A pneumatic ball vibrator keeps pelleted seed moving in a hopper. Its lower screw goes into the hopper's folded lid; its upper one stands above the lid and needs a support. That support is your part.

Datum: the lid's top face, the upright plane on which the vibrator's foot lies, and the screw's position along the lid. The upper screw is M6, 19 mm above the lid. The foot reaches 9 mm higher. The lid has two 4.5 mm holes for M4, 15 mm behind the plane, at 5 and 65 mm along.

The vibrator gives up to 360 N, turning in the upright plane across the lid. Its body stands off the foot, so up to 250 N reaches this screw, square to the foot. Seed dust and damp air; food-crop seed lies close by, so no flaking paint. One a machine, 25 a year.

An angle joins the two faces with a single fold. I cut it by laser from 2 mm stainless 304, which needs no paint.

The upright is 28 mm high, level with the top of the vibrator's foot. The base reaches 24 mm back and takes both M4 screws. The angle is 94 mm long, from 12 mm before the vibrator's screw to 17 mm past the farther M4.

The upright has a 6.6 mm hole at the screw, 19 mm up, and two more at 35 and 70 mm.

The screw brings 250 N, 18 mm above the middle of the base: 4.5 N m. Spread over the whole fold, that is 72 MPa. The screw is near one end, so the stress there is higher, and the fold should be run on test for fatigue.

The part in CadQuery (millimetres):

```python
"""Vibrator bracket. Stands on the lid; its upright face is x = 0."""

import cadquery as cq

HOPPER_TOP = 183
LID_T = 2  # of the lid and of the bracket on it, which carry the vibrator
VIBRATOR_Z = 170
VIBRATOR_HOLES = 68

t, high = LID_T, VIBRATOR_Z + VIBRATOR_HOLES / 2 - HOPPER_TOP - LID_T
top = 2 * t + high + 5

# The inside radius is one thickness.
bracket = (
    cq.Workplane("XZ", origin=(0, 82, 0))
    .moveTo(24, 0)
    .lineTo(2 * t, 0)
    .tangentArcPoint((0, 2 * t), relative=False)
    .lineTo(0, top)
    .lineTo(t, top)
    .lineTo(t, 2 * t)
    .tangentArcPoint((2 * t, t), relative=False)
    .lineTo(24, t)
    .close()
    .extrude(82 + 12)
)
bracket = (
    bracket.copyWorkplane(cq.Workplane("XY", origin=(0, 0, t)))
    .pushPoints([(15, 5), (15, 65)])
    .hole(4.5)
)
bracket = (
    bracket.copyWorkplane(cq.Workplane("YZ", origin=(t, 0, 0)))
    .pushPoints([(y, high) for y in (0, 35, 70)])
    .hole(2 * 3.3)
)

result = bracket
```
